A heavy water hose is bolted to a flange on a subsea machine. This part holds up the hose's steel end piece just outside the flange. Positions are from the hose's axis, which is level.

- The end piece is 150 mm in diameter where it is held.
- Two upright steel plates stand beside it, with their inner faces 140 mm to each side. They reach from well below the hose up to 95 mm below its axis.
- The flange has eight M24 bolts on a 220 mm circle. The two lowest lie 42 mm to each side and 102 mm down. All bolts are drawn out toward this part, and a socket of up to 58 mm diameter must reach them.
- The hose goes on and off with this part in place.
- Load: 1 kN downward, in seawater.
- Two are needed a year.

A plain cradle under the hose would block the two lowest bolts. So I put a bar below them and let one narrow horn rise between them.

The bar is 280 mm long, to fit between the uprights, and 50 mm deep. Its top lies 30 mm under the bolts' axes. The horn is 24 mm wide, which also leaves 30 mm to each bolt's axis, and it ends 0.1 mm under the 150 mm end piece. A 58 mm socket, 29 mm in radius, just passes. Fillets of 30 mm at the foot of the horn follow the same clearance round each bolt.

Being open above, the rest lets the hose be lowered on and lifted off.

It is one piece of 20 mm S355, laser-cut and welded between the uprights. Welding to size can't hold the 0.1 mm under the end piece or the 1 mm round the socket, and paint alone would fill the 0.1 mm. So the rest is tacked in place with the end piece bolted on, a 1 mm shim on the horn and a 58 mm socket tried on both low bolts. Then the hose comes off, and the rest is welded and painted against the seawater. That leaves a gap, and a steel end piece bolted to its flange sags too little to close it, so the horn would carry nothing. Once the paint is dry, the hose is therefore bolted on again, and a plastic shim as thick as the gap is glued to the top of the horn. With 1 kN in the middle, the bar sees 70 N m and about 8 MPa, so the clearances set its shape and strength doesn't.

The part in FreeCAD (millimetres):

```python
"""Hose rest. The origin is the hose's axis, which lies along z; y points up. The bar passes under the two lowest inlet bolts and its horn rises between them, so that bolts and socket go straight past."""

import math
import FreeCAD as App
import Part
from FreeCAD import Vector

SADDLE_T = 20
FIT_UP = 0.1  # the gap between the horn and the end piece, as drawn
PIPE_BOLTS = 8
INLET_PCD = 220
TAIL_PIECE_D = 150
REST_X = 150
REST_BAR_H, REST_CLEAR = 50, 30  # the rest stays so far from each inlet bolt's axis


def sin(angle):
    return math.sin(math.radians(angle))


def cos(angle):
    return math.cos(math.radians(angle))


def circle_of(count, diameter, start=None):
    """Points on a pitch circle; by default they straddle the x axis."""
    start = 180 / count if start is None else start
    return [(diameter / 2 * cos(start + 360 * k / count), diameter / 2 * sin(start + 360 * k / count)) for k in range(count)]


INLET_POINTS = circle_of(PIPE_BOLTS, INLET_PCD)

(bolt_x, bolt_z), top = min(INLET_POINTS, key=lambda point: point[1]), -TAIL_PIECE_D / 2 - FIT_UP
bar_top = bolt_z - REST_CLEAR
bar_length = 2 * REST_X - SADDLE_T
horn_x = abs(bolt_x) - REST_CLEAR

bar = Part.makeBox(bar_length, REST_BAR_H, SADDLE_T, Vector(-bar_length / 2, bar_top - REST_BAR_H, 0))
horn = Part.makeBox(2 * horn_x, top - bar_top, SADDLE_T, Vector(-horn_x, bar_top, 0))
rest = bar.fuse(horn).removeSplitter()

# the two inner corners between bar and horn
corners = [
    e for e in rest.Edges
    if abs(e.CenterOfMass.y - bar_top) < 0.001 and abs(abs(e.CenterOfMass.x) - horn_x) < 0.001
]
rest = rest.makeFillet(REST_CLEAR, corners)

result = rest
Part.show(result)
```
